- Closes an end of a machine's base cabinet against hands, knees and dust; taken off now and then for service.
- Opening: 400 wide, 467.5 high, in a welded and painted tube frame.
- In each corner a steel tab, its face 1.5 mm behind the frame's front, with an M5 thread 14 mm in from both sides of the opening.
- The frame's sizes scatter by up to half a millimetre or so.
- The front should look flush.
- No load but a knock; dry workshop.
- 80 a year.

The tabs lie 1.5 mm back, so a flat 1.5 mm sheet of DC01 comes flush with the frame. It rests on four tabs and only has to stand a knock, so it needs no folded rim. The laser does all the shaping.

The rest is about fitting a frame that isn't exact. The panel is 397 x 464.5 mm, which leaves a 1.5 mm gap all round. Its four holes are 6.6 mm for M5 screws and can shift by 0.8 mm each way, enough for the tabs' scatter. Even fully shifted, the panel stays 0.7 mm clear of an exact frame, and 0.2 mm clear where the frame is half a millimetre out, so the paint isn't scraped. Button heads still cover the holes.

Corners are rounded by 4 mm, and the edges are chamfered before powder coating, because bare laser edges cut hands and hold paint badly.

The part in FreeCAD (millimetres):

```python
"""Plain panel. The chamfer of its edges, 0.3, is left off the solid."""

import FreeCAD as App
import Part
from FreeCAD import Vector

DOWN = Vector(0, 0, -1)


def both(half, middle=0):
    """Two values, one on each side of a middle."""
    return (middle - half, middle + half)


def grid(xs, ys, z):
    """Every point that the given values of x, y and z make."""
    return [Vector(x, y, z) for x in xs for y in ys]


WIDTH = 1400
FRAME_FOOT = 65
DECK_TOP = 615
TUBE = 40
BAY = 440
CABINET = (WIDTH - BAY) / 2
DECK_T = 2.5
PANEL_T = 1.5
FRAME_TOP = DECK_TOP - DECK_T
OPENING_W, OPENING_H = CABINET - 2 * TUBE, FRAME_TOP - FRAME_FOOT - 2 * TUBE
TAB_HOLE = 14
PANEL_GAP = 1.5
PANEL_SCREWS = grid(both(OPENING_W / 2 - TAB_HOLE), both(OPENING_H / 2 - TAB_HOLE), 0)


def drill(shape, points, way, diameter, depth):
    """Holes into the face that looks along the way."""
    return shape.cut([Part.makeCylinder(diameter / 2, depth, point, -way) for point in points])


def sheet(width, length, t, corner):
    """A rectangle with round corners, t thick above z = 0."""
    box = Part.makeBox(width, length, t, Vector(-width / 2, -length / 2, 0))
    upright = [e for e in box.Edges if e.BoundBox.ZLength > t / 2]
    return box.makeFillet(corner, upright)


part = sheet(OPENING_W - 2 * PANEL_GAP, OPENING_H - 2 * PANEL_GAP, PANEL_T, 4)
part = drill(part, PANEL_SCREWS, DOWN, 6.6, PANEL_T)

result = part
Part.show(result)
```
